One side of a robot's lifting unit needs a plate that holds two ball-rail blocks. Measure down from the deck above and forward from the rear wall; the plate fixes to both.

The blocks are 34 mm wide, centred 101 forward, 108 and 180 down, each with M4 threads on a 26 mm square. At peak the upper block pushes rearward with 1,300 N, the lower one forward with the same.

Deck holes for M8 lie 20, 65 and 110 forward; wall holes for M6 lie 45 and 180 down. All are 6.5 mm outward of the blocks' faces.

Three switches sit on the block side, sensing at 53.5 forward, 74 and 214 down, and at 74 forward, 144 down. Their M4 screws are 14 and 26 mm rearward of those spots. A 15 mm high M6 buffer, 101 forward, must meet the tool plate 274 down. 25 a year.

The deck and wall screws enter the plate's edges, so it must be thick enough for M8. With 15 mm the thread has 3.5 mm of metal on each side, or 2.5 mm where the blocks' seat passes it. The height follows from the buffer: 274 less 15 gives 259 mm, with the buffer's thread in the bottom edge. The width is 130 mm.

The blocks need a straight reference. A seat 1 mm deep and 34.5 mm wide is milled down the whole plate; both blocks are pushed against its rear shoulder and clear the front by 0.5 mm. The upper block's 1,300 N goes into that shoulder. The lower block pulls away from it and relies on friction: four M4 screws at about 3.5 kN and 0.15 hold 2,100 N, so they must be tightened to torque.

The outline is laser cut from 6061-T6 plate, with 4 mm radii on the lower corners, then tumbled. The seat and the switch threads are on the same face. Black anodising finishes it.

The model, in FreeCAD:

```python
"""Switch cheek.

X runs rearward, with the rear wall at x = 142; Y runs up, with the deck's underside at y = 0; the blocks' side is z = 15.
"""

import FreeCAD as App
import Part
from FreeCAD import Vector

LEFT = Vector(-1, 0, 0)
BACK = Vector(0, 1, 0)
FRONT = Vector(0, -1, 0)
DOWN = Vector(0, 0, -1)
SIDES = (-1, 1)
HEAD_TOP = 1340
RAIL = 80
POST_TOP = 42
Z_UP, Z_DOWN = 560, 440  # to the buffers
Z_SAFETY = 20
X_RAIL_Z = HEAD_TOP + RAIL / 2
SADDLE_T = 20
SADDLE_Z = X_RAIL_Z + POST_TOP
Y_RAIL_Z = SADDLE_Z + SADDLE_T + RAIL / 2
DECK_Z = Y_RAIL_Z + POST_TOP
HOUSING_Y = 142
SLEEVE_L = 660
SLEEVE_Y = 62.5
SLEEVE_Z = 1020
SLEEVE_STROKE = (Z_UP + Z_DOWN) / 2
RAM_Y = 41
RAM_Z = 690
BLOCK_W = 34
BLOCK_BOLTS = 26
GUIDE_Z = SLEEVE_Z + SLEEVE_L / 2 + (Z_UP - Z_DOWN) / 4  # the sleeve's rails stand 15 beyond their blocks at either buffer
GUIDE_SPREAD = 36
GUIDE_SEAT = 1
SEAT_RELIEF = 0.5  # a cheek's blocks lie against the rear shoulder of their seat, and clear its front by this
CHEEK_T = 15
CHEEK_FRONT = 12
LUG_Y = 18
LUG_L = 20
Z_BUFFER_L = 15
Z_BUFFER_STUD = 10
Z_CAM_Y = 5.5
SWITCH_CHEEK_H = DECK_Z - RAM_Z - Z_UP - Z_BUFFER_L  # its tail ends above the raised tool plate, clear of any load
SWITCH_NOSE = 8
SWITCH_BOLTS = (14, 26)
PITCH = {3: 0.5, 4: 0.7, 5: 0.8, 6: 1, 8: 1.25, 10: 1.5, 12: 1.75}
CORE = {3: 2.5, 4: 3.3, 5: 4.2, 6: 5, 8: 6.8, 10: 8.5, 12: 10.2}
CLEAR = {3: 3.4, 4: 4.5, 5: 5.5, 6: 6.6, 8: 9, 10: 11, 12: 13.5}
POINT = 0.3  # length of a 118 degree drill point, in diameters


def clear(m, points, along, depth):
    return [Part.makeCylinder(CLEAR[m] / 2, depth, Vector(*p), along) for p in points]


def tapped(m, points, along, depth):
    return [Part.makeCylinder(m / 2, depth, Vector(*p), along) for p in points]


def tapped_blind(m, points, along, depth):
    d, core_depth = CORE[m], depth + 3 * PITCH[m]
    tools = tapped(m, points, along, depth)
    for p in points:
        mouth = Vector(*p)
        tools.append(Part.makeCylinder(d / 2, core_depth, mouth, along))
        tools.append(Part.makeCone(d / 2, 0, POINT * d, mouth + along * core_depth, along))
    return tools


def corners(width, height, x=0, y=0):
    return [(x + i * width / 2, y + j * height / 2) for i, j in ((-1, -1), (1, -1), (1, 1), (-1, 1))]


def on_top(z, points):
    return [(x, y, z) for x, y in points]


def spaced(count, pitch, middle=0):
    return [middle + (k - (count - 1) / 2) * pitch for k in range(count)]


def block(xs, ys, zs):
    """A box; each size is a pair of limits."""
    return Part.makeBox(xs[1] - xs[0], ys[1] - ys[0], zs[1] - zs[0], Vector(xs[0], ys[0], zs[0]))


CHEEK_TOP_BOLTS, CHEEK_REAR_BOLTS = spaced(3, 45, (CHEEK_FRONT + HOUSING_Y) / 2), (-45, -180)
GUIDE_DROP, STOP_Y = GUIDE_Z - DECK_Z, SLEEVE_Y + LUG_Y
Z_LIMIT = (SLEEVE_L - SLEEVE_STROKE + Z_SAFETY) / 2 - LUG_L
Z_SWITCHES = [(STOP_Y + SWITCH_NOSE, GUIDE_DROP + Z_LIMIT), (SLEEVE_Y + Z_CAM_Y, GUIDE_DROP), (STOP_Y + SWITCH_NOSE, GUIDE_DROP - Z_LIMIT)]
TOOL_BUFFER = tapped_blind(6, [(RAM_Y, -SWITCH_CHEEK_H, CHEEK_T / 2)], BACK, Z_BUFFER_STUD + 2)
CHEEK_BLOCKS = [p for s in SIDES for p in corners(BLOCK_BOLTS, BLOCK_BOLTS, RAM_Y, GUIDE_DROP + s * GUIDE_SPREAD)]
CHEEK_BLOCK_BOLTS = clear(4, on_top(CHEEK_T, CHEEK_BLOCKS), DOWN, CHEEK_T)
CHEEK_SWITCH_THREADS = tapped(4, [(y + bolt, z, CHEEK_T) for y, z in Z_SWITCHES for bolt in SWITCH_BOLTS], DOWN, CHEEK_T)
CHEEK_EDGE_THREADS = [
    *tapped_blind(8, [(y, 0, CHEEK_T / 2) for y in CHEEK_TOP_BOLTS], FRONT, 18),
    *tapped_blind(6, [(HOUSING_Y, z, CHEEK_T / 2) for z in CHEEK_REAR_BOLTS], LEFT, 14),
]


def block_seat(height):
    return (RAM_Y - BLOCK_W / 2 - SEAT_RELIEF, RAM_Y + BLOCK_W / 2), (-height, 0)


def cheek(height, seat, *holes):
    part = block((CHEEK_FRONT, HOUSING_Y), (-height, 0), (0, CHEEK_T))
    lower_corners = [
        e for e in part.Edges
        if abs(e.CenterOfMass.y + height) < 0.01 and abs(e.CenterOfMass.z - CHEEK_T / 2) < 0.01
    ]
    part = part.makeFillet(4, lower_corners)
    part = part.cut(block(*block_seat(height), seat))
    for tools in (CHEEK_BLOCK_BOLTS, *holes, CHEEK_EDGE_THREADS):
        for tool in tools:
            part = part.cut(tool)
    return part


result = cheek(SWITCH_CHEEK_H, (CHEEK_T - GUIDE_SEAT, CHEEK_T), CHEEK_SWITCH_THREADS, TOOL_BUFFER)
Part.show(result)
```
